Two XT90 panel sockets at the tail of a drone take the battery plugs, which staff push in from behind with up to 80 N each. The datum is the top of the frame's floor plate on the aircraft's axis. A tongue of that plate, 48 mm wide, reaches 169 mm aft and has M3 threads 162 mm aft, 14 mm to each side. A removable 2 mm shelf lies level with the plate, starts 171 mm aft, and has screw holes 179 mm aft, 40 mm to each side, used from below. Everything must fit a window in the shell that is 124 mm wide and runs from 10 mm below the datum to 36 mm above it. Each socket has a 22 × 11 mm body and M3 threads 16 mm either side of its centre. It works outdoors, at 40 a year.

One bend does the job: a base on the tongue and an upright panel for the sockets. I laser-cut it from 2 mm 5052-H32, an alloy that takes the 2 mm inside radius, then fold, tumble and anodise it.

At 116 mm wide and 28 mm high it clears the window by 4 mm a side and 8 mm above. The sockets sit 36 mm off the middle. Their 22 mm wide bodies then stand 50 mm apart, which leaves room for fingers on the plugs.

Socket centres are 16 mm up, so 80 N acts 12 mm above the bend. Counting only 40 mm of the panel's width, the stress is 960 / 26.7 = 36 MPa, against about 190 MPa yield. The base is worked harder, since only the two screws on the tongue hold it down. Both plugs at once put 160 N 15 mm above the middle of its thickness. Over the tongue's 48 mm that is 2400 / 32 = 75 MPa, still well under yield.

The base runs aft to 186 mm, over the shelf. Two 4.2 mm holes there take pressed-in M3 nuts, so the shelf unscrews from outside.

CAD program (CadQuery, mm):

```python
"""Socket bracket."""

import cadquery as cq


def grid(xs, ys):
    return [(x, y) for x in xs for y in ys]


def both(size):
    return (size, -size)


M3_CLEAR = 3.4
CLINCH_HOLE = 4.2
PLATE_T = 2
BRACKET_X0 = -186  # aft edge of the base, kept inside the shell's rim so that the shell can drop off
BRACKET_X1 = -148
BRACKET_H = 28
BRACKET_SCREWS = grid((-162,), both(14))
SHELF_W = 116
SHELF_SCREWS = grid((-179,), both(40))
XT90_Y = 36
XT90_Z = 16
XT90_W = 22
XT90_H = 11
XT90_SCREW = 16

t = PLATE_T
base = cq.Workplane("XY")
face = cq.Workplane("YZ", origin=(BRACKET_X1, 0, 0))

# The bent sheet, with an inside radius of t
bracket = (
    cq.Workplane("XZ")
    .moveTo(BRACKET_X0, 0)
    .lineTo(BRACKET_X1 - 2 * t, 0)
    .tangentArcPoint((BRACKET_X1, 2 * t), relative=False)
    .lineTo(BRACKET_X1, BRACKET_H)
    .lineTo(BRACKET_X1 - t, BRACKET_H)
    .lineTo(BRACKET_X1 - t, 2 * t)
    .tangentArcPoint((BRACKET_X1 - 2 * t, t), relative=False)
    .lineTo(BRACKET_X0, t)
    .close()
    .extrude(SHELF_W / 2, both=True)
    .edges("|Z and <X")
    .fillet(5)
)

# Screw holes in the base
bracket = (
    bracket.copyWorkplane(base)
    .pushPoints(BRACKET_SCREWS)
    .circle(M3_CLEAR / 2)
    .cutBlind(t)
    .copyWorkplane(base)
    .pushPoints(SHELF_SCREWS)
    .circle(CLINCH_HOLE / 2)
    .cutBlind(t)
)

# XT90 sockets and their screws in the flange
sockets = (
    cq.Sketch()
    .push(grid(both(XT90_Y), (XT90_Z,)))
    .rect(XT90_W + 0.6, XT90_H + 0.6)
    .reset()
    .vertices()
    .fillet(1)
)
bracket = (
    bracket.copyWorkplane(face)
    .placeSketch(sockets)
    .cutBlind(-t)
    .copyWorkplane(face)
    .pushPoints([(y + s, XT90_Z) for y in both(XT90_Y) for s in both(XT90_SCREW)])
    .circle(M3_CLEAR / 2)
    .cutBlind(-t)
)

result = bracket
```
